- Cushions the wearer's back against the metal back plate of a walking exoskeleton for an hour at a time.
- Datum: the plate's centre line, and heights above the hip axis.
- The plate is flat in the middle. It bends 82 mm either side of the centre line into wings 78 mm long, swept 32° forward.
- The wings span heights 62 to 500 mm at the bend and 80 to 420 mm at the tip. The plate's top edge is 152 mm wide, at 556 mm.
- Each wing carries a strip of hook-and-loop tape, 38 × 200 mm and 2 mm thick when closed, centred at height 200.
- Seven M3 screw heads on washers stand 2.5 mm proud of the plate's front on each side, 73 mm from the centre line, at heights from 100 to 498 mm.
- Another pad covers everything below 55 mm.
- The back presses with up to about 400 N.
- A fabric cover goes over it, and both come off for washing.
- One per machine, 60 a year.

Sheet foam, 12 mm thick, is cut in the flat and shaped over a form. The blank is about 309 mm wide and 504 mm tall, so one piece covers the middle and both wings with no seam against the spine.

Its area is roughly 0.14 m², so 400 N spread over it is about 3 kPa.

The foam reaches past the plate's upper and lower edges: 8 mm below and 10 mm above at the wing tips, and 4 mm at the top. There it narrows to 112 mm, so the plate's top corners stay bare. It starts at height 56, just above the lower pad. At the bends it takes a 30 mm inside radius, which keeps the foam from creasing.

It needs no holes or fasteners, because the two tapes hold it and let it peel off. Tapes and screw heads press into its back; where it lies flat on the plate, 9.5 mm of its thickness is left over the heads.

CAD program (CadQuery, mm):

```python
"""Back pad. The origin is at the left wing's tip, on the face against the plate, level with the hip axis.
x runs along that wing toward the middle, y points down (a height of 100 is y = -100), z points out of the plate toward the wearer."""

import math
import cadquery as cq

BACK_HALF = 82
WING = 78
WING_ANGLE = 32
BACK_T = 2
PAD_T = 12


def sin(a):
    return math.sin(math.radians(a))


def cos(a):
    return math.cos(math.radians(a))


def tan(a):
    return math.tan(math.radians(a))


r = 44 - BACK_T  # bend radius on the face against the plate
reach = r * tan(WING_ANGLE / 2)
wing_run = WING - 1 - reach
half_run = BACK_HALF - BACK_T * tan(WING_ANGLE / 2) - reach
tip, root = (72, 430), (56, 508)  # the wing's lower and upper edge

# Left wing, straight for the last 1 mm before the bend
wing = (
    cq.Workplane("XY")
    .polyline([
        (0, -tip[0]),
        (wing_run - 1, -root[0]),
        (wing_run, -root[0]),
        (wing_run, -root[1]),
        (wing_run - 1, -root[1]),
        (0, -tip[1]),
    ])
    .close()
    .extrude(PAD_T)
    .edges(cq.selectors.NearestToPointSelector((0, -tip[0], PAD_T / 2)))
    .fillet(14)
    .edges(cq.selectors.NearestToPointSelector((0, -tip[1], PAD_T / 2)))
    .fillet(25)
)

bend = (
    cq.Workplane("YZ", origin=(wing_run, 0, 0))
    .moveTo(-root[1], 0)
    .rect(root[1] - root[0], PAD_T, centered=False)
    .revolve(WING_ANGLE, (0, r), (-1, r))
)

# Left half of the middle, on the plane where the bend ends
back = cq.Plane(
    origin=(wing_run + r * sin(WING_ANGLE), 0, r * (1 - cos(WING_ANGLE))),
    xDir=(cos(WING_ANGLE), 0, sin(WING_ANGLE)),
    normal=(-sin(WING_ANGLE), 0, cos(WING_ANGLE)),
)
corner = back.toWorldCoords((half_run - 56, -560, PAD_T / 2)).toTuple()
middle = (
    cq.Workplane(back)
    .polyline([
        (0, -root[0]),
        (half_run, -root[0]),
        (half_run, -560),
        (half_run - 56, -560),
        (1, -root[1]),
        (0, -root[1]),
    ])
    .close()
    .extrude(PAD_T)
    .edges(cq.selectors.NearestToPointSelector(corner))
    .fillet(20)
)

half = wing.union(bend).union(middle)
result = half.union(half.mirror(back.xDir, back.toWorldCoords((half_run, 0, 0))))
```
